Diesel enters this generator housing through a port in the wall and has to run under the floor to the base tank. Take as datum the point where the line passes the floor's top face; there it meets a DN 25 weld elbow from above. The tank's front wall stands 2,555 mm along the housing, and the entry is 255 mm further inboard and 228 mm below the datum. A leak basin's wall stands 20 mm before the tank. On the way the line passes under five cross members, whose undersides are 205 mm below the datum; the last is 100 mm wide and stands against the basin's wall. The base's underside is at 300 mm. A parallel pipe runs 100 mm inboard of the entry. The line carries pumped fuel at low pressure, and 40 are built yearly.

Joints under a closed floor can't be reached later, so the whole run is one bent length of S235 pipe, 33.7 × 2.6 mm, matching the DN 25 elbow.

It drops 228 mm, turns level, runs at an angle over 300 mm of length to make up the 255 mm sideways, and then goes straight into the tank. At that depth its top lies 6 mm under the cross members and its lowest side 55 mm above the base's underside.

Both bends have a radius of 85 mm, so one tool does them. The drop keeps 143 mm of straight pipe above the first bend, which leaves a round section where it is welded into the floor. The far end reaches 20 mm past the tank's outer face, so the pipe can be welded round at the tank. At the basin the last cross member leaves only 6 mm over the pipe, too little for a torch, and a gap in that weld would let the basin leak. That cross member must therefore stay out until the pipe is welded round at the basin, and then be set in from above before the floor is laid.

The model, in FreeCAD:

```python
"""Fill pipe."""

import math

import FreeCAD as App
import Part
from FreeCAD import Vector

BEAM_H = 300
FLOOR = BEAM_H
TANK_X = 7080
PIPE_D, PIPE_WALL, PIPE_BEND, PIPE_Z = 33.7, 2.6, 85, 72
FILL_Y = -1130
PIPE_REACH = 20
PORT_X = 4390
PORT_PITCH = 90
PORTS_X = [PORT_X + (k - 1.5) * PORT_PITCH for k in range(4)]
SOCKET_L = 52
SOCKET_Y = -1475
ELBOW_R = 38
DROP_Y = SOCKET_Y + SOCKET_L + ELBOW_R


def bent_path(points, bend):
    """A wire through the points, with its corners rounded to one radius."""
    edges = []
    start = points[0]
    for before, corner, after in zip(points, points[1:], points[2:]):
        back = (before - corner).normalize()
        ahead = (after - corner).normalize()
        half = back.getAngle(ahead) / 2
        setback = bend / math.tan(half)
        arc_start = corner + back * setback
        arc_end = corner + ahead * setback
        arc_mid = corner + (back + ahead).normalize() * (bend / math.sin(half) - bend)
        edges.append(Part.LineSegment(start, arc_start).toShape())
        edges.append(Part.Arc(arc_start, arc_mid, arc_end).toShape())
        start = arc_end
    edges.append(Part.LineSegment(start, points[-1]).toShape())
    return Part.Wire(edges)


def pipe(points, d, bend, wall=0):
    """A round rod, or a tube, through the points, with bends of one radius."""
    path = bent_path(points, bend)

    def rod(radius):
        section = Part.Wire(Part.makeCircle(radius, points[0], points[1] - points[0]))
        return path.makePipeShell([section], True, False)

    if wall:
        return rod(d / 2).cut(rod(d / 2 - wall))
    return rod(d / 2)


def port_route(x, y):
    """From the floor at a port, under the cross members, into the tank at y."""
    drop, across = PIPE_Z - FLOOR, y - DROP_Y
    return [
        Vector(0, 0, 0),
        Vector(0, 0, drop),
        Vector(300, across, drop),
        Vector(TANK_X + PIPE_REACH - x, across, drop),
    ]


FILL_ROUTE = port_route(PORTS_X[3], FILL_Y)

result = pipe(FILL_ROUTE, PIPE_D, PIPE_BEND, PIPE_WALL)
Part.show(result)
```
